The two halves of a small die-cast pipe clamp swing on one pin, which has to stay in for good. The user opens and shuts the clamp by hand, so the halves must turn freely and nothing may stand proud where the fingers go.

The hinge is a stack of four interleaved aluminium fingers, 17 mm high overall. Measured from one outer face, the gaps between them lie at 4.0 to 4.5, 8.25 to 8.75 and 12.5 to 13 mm. A 4 mm hole runs through all four. Both outer faces have a 90° countersink, 5.6 mm across.

Tightening the clamp hard, with 1 N·m on its M5 nut, loads the hinge with about 1 kN across the pin, shared by the fingers. The clamp lives in room air and may stay on during a 150 °C bake. Quantity: 3,000 a year.

The pin must be locked in at both ends without gripping the fingers. I turn it from 304 stainless, which does not rust and is ductile enough to be flared.

The shank is 3.9 mm, so it has 0.1 mm of play in the holes. One end has a 90° countersunk head, 5.1 mm across. The other goes in straight and is then flared into the opposite countersink. Both finish flush, at 17 mm overall.

That tail is hollow, with a 2.8 mm bore that leaves a 0.55 mm wall. A punch opens the thin wall easily, whereas hammering a solid end could swell the shank and jam the hinge. The bore is 3.5 mm deep and stops 0.5 mm before the first gap between fingers, so the pin is solid wherever it is sheared. With each finger taking about half the load, the shear stress is 500 / (π/4 × 3.9²) = 42 MPa.

The model, in CadQuery:

```python
"""Hinge pin, drawn as flared in place; it is turned with a straight tail.

z = 0 is the middle of the 17 mm stack, so the outer faces lie at z = -8.5 and 8.5; the hollow tail points down.
"""

import cadquery as cq

FIT = 0.1
CLAMP_H = 17
HINGE_HOLE, HINGE_PIN_D, HINGE_HEAD_D = 4, 3.9, 5.6
TAIL_BORE, TAIL_L = 2.8, 3.5  # hollow end of the hinge pin

r, head, end = HINGE_PIN_D / 2, (HINGE_HEAD_D - FIT) / 2, CLAMP_H / 2
pin = (
    cq.Workplane("XZ")
    .polyline([(0, 0), (r, 0), (r, end - head + r), (head - 0.2, end - 0.2), (head - 0.2, end), (0, end)])
    .close()
    .revolve(360, (0, 0, 0), (0, 1, 0))
    .mirror("XY", union=True)
    # the hollow tail is flared into its countersink, so the shank does not swell
    .faces("<Z")
    .workplane(origin=(0, 0, -end))
    .cskHole(TAIL_BORE, HINGE_HOLE, 60, depth=TAIL_L)
)

result = pin
```
